This door closes the cell bay in the floor of a battery toy; 100,000 are needed a year. Measured from the middle of the bay, x forward, the opening is 45 mm in x by 55 mm in y, in a floor 1.5 mm thick. A notch 6.8 mm wide, centred on y = 10, runs back to x = -30.2. An M2.5 threaded insert sits above the notch at x = -27, y = 10, behind a recess for a washer, 5.4 mm across and 0.6 mm deep. Beyond the front edge, two pockets open over the floor's inner face at y = ±19.5, each 10.6 mm wide and 4.4 mm deep. Three AA cells of 23 g and up to 14.5 mm across lie along y at x = -15, 0 and 15, only 0.15 mm above the floor's inner face. In a fall of 850 mm they strike the door. It must open only with a tool, and no loose piece may come off.

The cells bring 0.069 x 9.81 x 0.85 = 0.58 J to a plate held at its two ends, so bowing is the danger. I mould it in polycarbonate, 3 mm thick and 0.25 mm clear all round. Its inner face is flush with the floor's; outside it stands 1.5 mm proud, where the ground is 16 mm away.

Two tabs, 10 mm wide and 1.2 mm thick, reach 4 mm over the floor at the front. That overlap is there to keep them hooked while the plate bows and its edge draws back. At the rear an ear fills the notch, with a 2.9 mm hole for an M2.5 x 8 screw, which a washer behind it can hold captive. Past the ear and the washer's recess, 4.4 mm of the screw are left for the insert.

The cells leave no height for a plate that is thicker inward, but there is room between them. Two ribs, 1.1 mm thick and 3 mm high, stand in those gaps. A third runs along the rear edge and brings that edge's load to the single screw. All three are 46 mm long and have 0.6 degrees of draft.

But the ribs lie across the 47 mm span from the screw's head to the front edge, so they do not stiffen it against bowing. If a plain 1.5 mm plate of ABS takes the 0.58 J, the load rises to 217 N and the plate bows 8.3 mm, which draws its front edge back 3.7 of the tabs' 4 mm. Half that load, 2.25 mm from the screw's head, bends a 6.3 x 1.5 mm ear to 108 x 2.25 / 2.36 = 103 MPa, and ABS bears about 65: such a door can break open in the fall. Hence the 3 mm, and as an ABS ear would still see 73 MPa, hence the polycarbonate. The stiffer plate raises the load to 620 N, but it bows only 2.9 mm and its edge draws back 0.5 mm. The ear sees 310 x 2.25 / 9.45 = 74 MPa of the 90 or so that it bears.

The tabs take the other 310 N on the floor's edge, by then 0.75 mm from the plate. As the screw stands 10 mm off the middle, one tab carries 235 N of it: 235 x 0.75 / 2.4 = 73 MPa. The screw's 310 N pull on an insert in a hole 3.5 mm across and 4 mm long, whose wall sees 310 / 44 = 7 MPa in shear, well within what the floor's ABS bears.

The model, in build123d:

```python
"""Battery door. Two tabs hook over the pan's floor, and a captive screw holds the other edge.
Drawn in its place in the toy: the middle of the bay is at x = -3, y = 0, and the floor's outer face at z = 16, with z upward."""

from math import acos, copysign, radians, sin, tan
from build123d import *

WALL = 1.5
RIB_DRAFT = 0.6
PAN_Z = 16
BAY_X = -3
CELL_PITCH = 15
BAY_Y = 27.5
DOOR_SCREW = (-30, 10)
DOOR_TABS = 19.5
DOOR_THREAD = 2.5
DOOR_T = 3                                              # plate and ear, in polycarbonate; they grow outward, as the cells leave no height inside
DOOR_TAB_W, DOOR_TAB_L, DOOR_RIB = 10, 4, (1.1, 46, 3)  # a tab's reach over the pan's floor; thickness, length and height of the ribs beside the cells
CUT = Mode.SUBTRACT


def level(z=0.0):
    return Plane.XY.offset(z)


def rod(a, b, d, draft=0.0):
    """A round post or hole from a to b, d across at a, narrowing toward b by its draft."""
    a, b = Vector(a), Vector(b)
    at, long = Plane(a, z_dir=b - a), (b - a).length
    return Solid.make_cone(d / 2, d / 2 - long * tan(radians(draft)), long, at) if draft else Solid.make_cylinder(d / 2, long, at)


def zrod(at, z0, z1, d, draft=0.0):
    return rod((*at, z0), (*at, z1), d, draft)


def slab(x0, x1, y0, y1, z0, z1):
    return Solid.make_box(abs(x1 - x0), abs(y1 - y0), abs(z1 - z0), Plane((min(x0, x1), min(y0, y1), min(z0, z1))))


def oblong(u0, u1, v0, v1):
    return [(u0, v0), (u1, v0), (u1, v1), (u0, v1)]


def inset(corners, by):
    """The polygon with every side moved inward."""
    pts = [Vector(p[0], p[1]) for p in corners]
    turn = copysign(1, sum(a.cross(b).Z for a, b in zip(pts, pts[1:] + pts[:1])))
    out = []
    for k, (p, given) in enumerate(zip(pts, corners)):
        m, n = (Vector(-w.Y, w.X).normalized() * turn for w in (p - pts[k - 1], pts[(k + 1) % len(pts)] - p))
        q = p + (m + n) * (by / (1 + m.dot(n)))
        bulges = (p - pts[k - 1]).cross(pts[(k + 1) % len(pts)] - p).Z * turn > 0
        out.append((q.X, q.Y, *(max(r - by if bulges else r + by, 0.2) for r in given[2:])))
    return out


def outline(corners, at=Plane.XY):
    """A closed wire through corners (u, v) or (u, v, radius)."""
    pts, arcs = [Vector(p[0], p[1]) for p in corners], []
    for k, (p, given) in enumerate(zip(pts, corners)):
        a, b = (pts[k - 1] - p).normalized(), (pts[(k + 1) % len(pts)] - p).normalized()
        half, r = acos(a.dot(b)) / 2, sum(given[2:])
        arcs.append([p + a * (r / tan(half)), p + (a + b).normalized() * (r / sin(half) - r), p + b * (r / tan(half))] if r else [p])
    edges = []
    for arc, after in zip(arcs, arcs[1:] + arcs[:1]):
        edges += [Edge.make_three_point_arc(*arc)] if len(arc) == 3 else []
        edges.append(Edge.make_line(arc[-1], after[0]))
    return Wire(edges).transform_shape(at.reverse_transform)


def prism(corners, plane, a, b, draft=0.0):
    """The outline carried from plane(a) to plane(b), narrowing toward b by its draft."""
    first = outline(corners, plane(a))
    if draft:
        return Solid.make_loft([first, outline(inset(corners, abs(b - a) * tan(radians(draft))), plane(b))], ruled=True)
    return Solid.extrude(Face(first), plane(b).origin - plane(a).origin)


def bay_plan(grow=0.0):
    return inset(oblong(BAY_X - 1.5 * CELL_PITCH, BAY_X + 1.5 * CELL_PITCH, -BAY_Y, BAY_Y), -grow)


def door_plan(play=0.0):
    (x0, y0), _, (x1, y1), _ = bay_plan(-play)
    x, y = DOOR_SCREW
    return [(x0, y0), (x1, y0), (x1, y1), (x0, y1), (x0, y + 3.4 - play), (x - 3.2 + play, y + 3.4 - play, 2), (x - 3.2 + play, y - 3.4 + play, 2), (x0, y - 3.4 + play)]


floor, front, plan, (thick, long, high) = PAN_Z + WALL, BAY_X + 1.5 * CELL_PITCH, door_plan(0.25), DOOR_RIB
with BuildPart() as door:
    add(prism(plan, level, floor - DOOR_T, floor))
    add([slab(front - 2.2, front + DOOR_TAB_L, s * DOOR_TABS - DOOR_TAB_W / 2, s * DOOR_TABS + DOOR_TAB_W / 2, floor, floor + 1.2) for s in (1, -1)])
    for x in (plan[0][0] + thick / 2, BAY_X - CELL_PITCH / 2, BAY_X + CELL_PITCH / 2):      # ribs along the rear edge and between the cells
        add(prism(oblong(x - thick / 2, x + thick / 2, -long / 2, long / 2), level, floor, floor + high, RIB_DRAFT))
    add(zrod(DOOR_SCREW, floor - DOOR_T, floor, DOOR_THREAD + 0.4), mode=CUT)

result = door.part
```
